A robot's driven wheel has motor and gears in its hub, on a fixed axle between two frame plates 100 mm apart, whose slots take M12 x 1.25 ends with 10 mm flats behind 2 mm inside washers; the nuts end 70 mm inward and 73 mm outward of the middle, and the outside of the wheel's guard tube lies 79 mm outward of it. From that middle, outward positive, the axle carries 15 mm bore hub bearings at −41 to −32 and 31 to 40, the hub's 15 mm lip seals at −47 to −43 and 43 to 47, rotor bearings of the same bore at −9 to 5, a 17 mm stator bore with a 5 x 10 key at −21 to −10, and a 15 mm gear carrier at 24 to 30 with a 4 mm cross pin. A 6.5 mm cable enters from the inner end and its leads leave between stator and inner hub bearing, wheel torque of up to 30 Nm either way leaves by the outer flats, and 800 are needed a year for wet ground.

Everything in the hub locates on this part, so it is one piece, turned from 42CrMo4. A 20 mm collar from −32 to −21 gives the inner hub bearing and the stator a face each. The stator's seat is 17.03 mm, a press fit, with a keyway for its torque. Where the seat steps down to 15 mm, it forms the rotor bearings' shoulder, and a circlip groove at 5 holds their other side. Shoulders at ±48 bear on the washers.

The cable's 7 mm bore is blind and stops inside the collar, where a 9 x 6 slot lets the leads out. The outer end therefore stays solid. Taken as a 10 mm round, it sees 30,000 / 196 = 153 MPa in shear, well within this steel.

The cross hole is reamed for the pin. The ends are 147 mm apart, and the fits are masked when the axle is zinc plated.

The outer end stops at 75, 2 mm past its nut and 4 mm inside the guard. An end at 84 would stand 11 mm out of the nut and 5 mm past the guard, where it could catch a leg or a post.

The part in build123d (millimetres):

```python
"""Axle."""

import math
from build123d import *

def seat(point, out, across=None):
    """The place of a part at point, with its z axis along out."""
    return Plane(point, x_dir=across, z_dir=out).location


def grid(xs, ys, z=0):
    return [Pos(x, y, z) for y in ys for x in xs]


EY = Vector(0, 1, 0)
EZ = Vector(0, 0, 1)
FLIP = Rot(X=180)
BEARINGS = {"608": (8, 22, 7), "6002": (15, 32, 9), "6003": (17, 35, 10), "6902": (15, 28, 7)}
CIRCLIPS = {8: (7.6, 0.9, 0.8, 1.5, 3.2), 15: (14.3, 1.1, 1, 2.2, 3.6), 22: (23, 1.1, 1, 2.5, 4.2)}  # DIN 471 and 472: groove's diameter and width; ring's thickness, band and lug
SHEET = 2
HUB_SPAN = 100
SHOULDER_Z = HUB_SPAN / 2 - SHEET
AXLE_D = 12
AXLE_FLATS = 10
AXLE_IN = -72
AXLE_OUT = 75  # past the nut, but inside the wheel's guard
JOURNAL_D, STATOR_SEAT, COLLAR_D, COLLAR_Z, STATOR_Z, ROTOR_Z, CARRIER_Z = 15, 17, 20, -32, -21, -9, 24
ROTOR_BEARING_W, PLANET_BEARING_W = BEARINGS["6902"][2], BEARINGS["608"][2]
ROTOR_TOP = ROTOR_Z + 2 * ROTOR_BEARING_W
AXLE_BORE = 7
LEAD_SLOT_Z = -26.5
KEY_W, KEY_L, KEY_Z, KEY_DEPTH = 5, 10, -15, 3  # DIN 6885 A
GEAR_Z = 11.5
GEAR_W = 12
CARRIER_T = 6
DRIVE_PIN_D = 4
DRIVE_PIN = seat((0, 0, CARRIER_Z + CARRIER_T / 2), EY)
PLANET_BEARING_Z = GEAR_Z + (GEAR_W - PLANET_BEARING_W) / 2
PLANET_BEARING_TOP = PLANET_BEARING_Z + PLANET_BEARING_W
CLIP_SEATS = {15: Pos(Z=ROTOR_TOP), 8: Pos(Z=PLANET_BEARING_Z) * FLIP, 22: Pos(Z=PLANET_BEARING_TOP)}  # the bearings' faces that circlips hold: 15 on this axle, 8 and 22 at the planet gears


def outline(plane, corners):
    """A sketch through corners (x, y), or (x, y, radius) where one is rounded."""
    with BuildSketch(plane) as sketch:
        Polygon(*[c[:2] for c in corners], align=None)
        for x, y, radius in (c for c in corners if len(c) == 3):
            fillet(sketch.vertices().sort_by_distance((x, y, 0))[0], radius)
    return sketch.sketch


def plate(plane, corners, thickness, mode=Mode.ADD):
    extrude(outline(plane, corners), amount=thickness, dir=plane.z_dir, mode=mode)


def oblong(x0, x1, y0, y1, radius=0):
    return [(x, y, radius) if radius else (x, y) for x, y in ((x0, y0), (x1, y0), (x1, y1), (x0, y1))]


def pierce(places, diameter, reach=9):
    """Round holes along z of each place, reach to either side of it."""
    with Locations(*places):
        Cylinder(diameter / 2, 2 * reach, mode=Mode.SUBTRACT)


def block(width, length, z0, z1, radius=0, places=(Pos(),), mode=Mode.ADD):
    for place in places:
        plate(Plane(place * Pos(Z=z0)), oblong(-width / 2, width / 2, -length / 2, length / 2, radius), z1 - z0, mode)


def turned(profile, mode=Mode.ADD):
    """Revolves a half section about z: corners (diameter, z), or (diameter, z, radius)."""
    revolve(outline(Plane.XZ, [(c[0] / 2, *c[1:]) for c in profile]), Axis.Z, mode=mode)


STATOR_FIT = STATOR_SEAT + 0.03  # the press fit holds the stator against the collar, the key takes its torque
AXLE_INNER_END = [(AXLE_D - 2, AXLE_IN), (AXLE_D, AXLE_IN + 1), (AXLE_D, -SHOULDER_Z), (JOURNAL_D - 0.6, -SHOULDER_Z), (JOURNAL_D, 0.8 - SHOULDER_Z), (JOURNAL_D, COLLAR_Z), (COLLAR_D, COLLAR_Z)]
AXLE_OUTER_END = [(AXLE_D - 2, AXLE_OUT), (AXLE_D, AXLE_OUT - 1), (AXLE_D, SHOULDER_Z), (JOURNAL_D - 0.6, SHOULDER_Z), (JOURNAL_D, SHOULDER_Z - 0.8), (JOURNAL_D, ROTOR_Z),
                  (STATOR_SEAT - 0.6, ROTOR_Z), (STATOR_FIT, ROTOR_Z - 0.3), (STATOR_FIT, STATOR_Z), (COLLAR_D, STATOR_Z)]
AXLE_CABLE_WAY = [(0, AXLE_OUT), (0, LEAD_SLOT_Z + 4), (AXLE_BORE, LEAD_SLOT_Z + 1.9), (AXLE_BORE, AXLE_IN + 0.5), (AXLE_BORE + 1, AXLE_IN)]  # potted round the cable
AXLE_FLAT_SPANS = ((AXLE_IN, -SHOULDER_Z), (SHOULDER_Z, AXLE_OUT))
LEAD_SLOT_L, LEAD_SLOT_W, LEAD_SLOT_FLOOR = 9, 6, 0.5


def clip_groove(size):
    """The diameter of a circlip's groove, and the z of its flanks."""
    diameter, width = CIRCLIPS[size][:2]
    return diameter, [(CLIP_SEATS[size] * Pos(Z=z)).position.Z for z in (0, width)]


def cut_groove(size):
    diameter, flanks = clip_groove(size)
    turned(oblong(diameter, size + math.copysign(2, size - diameter), *flanks), Mode.SUBTRACT)


with BuildPart() as part:
    turned(AXLE_INNER_END + AXLE_OUTER_END[::-1] + AXLE_CABLE_WAY)
    cut_groove(JOURNAL_D)
    pierce([DRIVE_PIN], DRIVE_PIN_D)
    for z0, z1 in AXLE_FLAT_SPANS:
        block(AXLE_D, 4, z0, z1, places=grid((0,), (AXLE_FLATS / 2 + 2, -AXLE_FLATS / 2 - 2)), mode=Mode.SUBTRACT)
    for y, z, length, width in ((STATOR_SEAT / 2 - KEY_DEPTH, KEY_Z, KEY_L, KEY_W), (LEAD_SLOT_FLOOR, LEAD_SLOT_Z, LEAD_SLOT_L, LEAD_SLOT_W)):
        with BuildSketch(Plane((0, y, z), x_dir=EZ, z_dir=EY)):
            SlotOverall(length, width)
        extrude(amount=COLLAR_D, mode=Mode.SUBTRACT)

result = part.part
```
